In a robot joint, leads run through the hollow motor shaft. A part is needed that shields them from the shaft and also carries the output's angle to an encoder at the far end. Heights are from the output face.

- Output flange: 18 mm bore from -8 to -0.1 mm, glued.
- Motor shaft: 29 mm bore, turns at 2,020 rpm from 0.5 to 126.2 mm.
- Plain bush: 18 mm bore, 129.5 to 134.5 mm.
- Encoder hub: 17 mm bore, 135.8 to 143.9 mm, held by an M2.5 set screw at 141.9 mm. It must come off again for repairs.
- Rubber grommet: for a 14 mm bore, 8 mm long, from -5 to 3 mm.
- The largest plug on the finished leads measures 10 x 5.2 mm and must pass.
- Output turns one turn each way. 6,000 a year.

The plug decides the bore: its diagonal is √(10² + 5.2²) = 11.3 mm, so 13 mm lets it through. With a 3 mm wall the tube is 19 mm across, and 5 mm of air remain to the spinning shaft.

Drawn 6061-T6 tube already has this shape over most of its length. Only the ends are turned.

The diameter steps down toward both ends, so each neighbour slides on from its own side. At the output a 17.97 mm end leaves room for glue, and its shoulder stops on the flange. At the far end a 17.95 mm journal runs in the bush, followed by a 16.98 mm seat for the encoder hub.

A shallow flat, 0.3 mm deep, lies under the set screw. The screw's burr then stays below the seat and doesn't lock the hub on. The output end is bored to 14 mm down to z = 3, and this step stops the grommet.

CAD program (CadQuery, mm):

```python
"""Large cable tube. Turns with the output, and carries its angle back to the absolute encoder. It is bonded into the flange, and its far end runs in the plate's bush."""

import cadquery as cq

LOCATE = 0.02
BOND = 0.03
RUNNING = 0.05
LEAD = 0.5  # lead-in chamfer
TUBE_BOSS = 8
GEAR_PILOT = 2
BEARING_W = 7
FRONT_SEAL_W = 4
WAVE_ROOM = 0.6  # from the wave spring's fitted height to solid: twice what the sizes that close on it stray together
MAGNET_T = 2.5
READ_GAP = 0.5
HEAD_H = 3.8
PLATE_T = 3
PLATE_LIFT = 11.5
HUB_SKIRT = 2
HUB_COLLAR = 3.6
HUB_FLAT = 0.3
HUB_TOP = MAGNET_T + HUB_COLLAR
GROMMET_L = 8
GROMMET_SINK = 3
GROMMET_STEP = 0.5
GROMMET_Z = GROMMET_SINK - TUBE_BOSS

# A joint module. Its z runs from the output face to the lid.
hub = 11  # output flange's thickness under the rigid ring
wave = (3, 0.5, 4, 4.1, 250)  # wave spring: turns, strip, waves, free height, newtons
tube_d = 19
tube_bore = 13
z_star = 119

wave_gap = wave[0] * wave[1] + WAVE_ROOM
z_front = hub + GEAR_PILOT - BEARING_W
z_cup = z_front - wave_gap - FRONT_SEAL_W  # floor of the front seal's seat
z_plate = z_star + PLATE_LIFT
z_magnet = z_plate + PLATE_T + HEAD_H + READ_GAP
grommet_r = tube_bore / 2 + GROMMET_STEP
encoder_bore = tube_d - 2
tube_end_d = tube_d - 1

r, end, journal, seat = tube_d / 2, (tube_end_d - BOND) / 2, (tube_end_d - RUNNING) / 2, (encoder_bore - LOCATE) / 2
bore, ledge, step, shoulder, top = tube_bore / 2, GROMMET_Z + GROMMET_L, z_plate - 2, z_magnet - HUB_SKIRT, z_magnet + HUB_TOP

# Half the section, as (radius, z)
section = [
    (grommet_r, -TUBE_BOSS + LEAD),
    (grommet_r + LEAD, -TUBE_BOSS),
    (end - 0.3, -TUBE_BOSS),
    (end, -TUBE_BOSS + 0.3),
    (end, z_cup),
    (r, z_cup),
    (r, step),
    (journal, step),
    (journal, shoulder - 0.2),
    (journal - 0.2, shoulder),
    (seat, shoulder),
    (seat, top - 0.3),
    (seat - 0.3, top),
    (bore + LEAD, top),
    (bore, top - LEAD),
    (bore, ledge),
    (grommet_r, ledge),
]
tube = cq.Workplane("XZ").polyline(section).close().revolve(360, (0, 0, 0), (0, 1, 0))

# Flat for the encoder's hub
flat = (
    cq.Workplane("XY")
    .box(1, tube_d, 2 * HUB_COLLAR, centered=(False, True, True))
    .translate((encoder_bore / 2 - HUB_FLAT, 0, top))
)

result = tube.cut(flat)
```
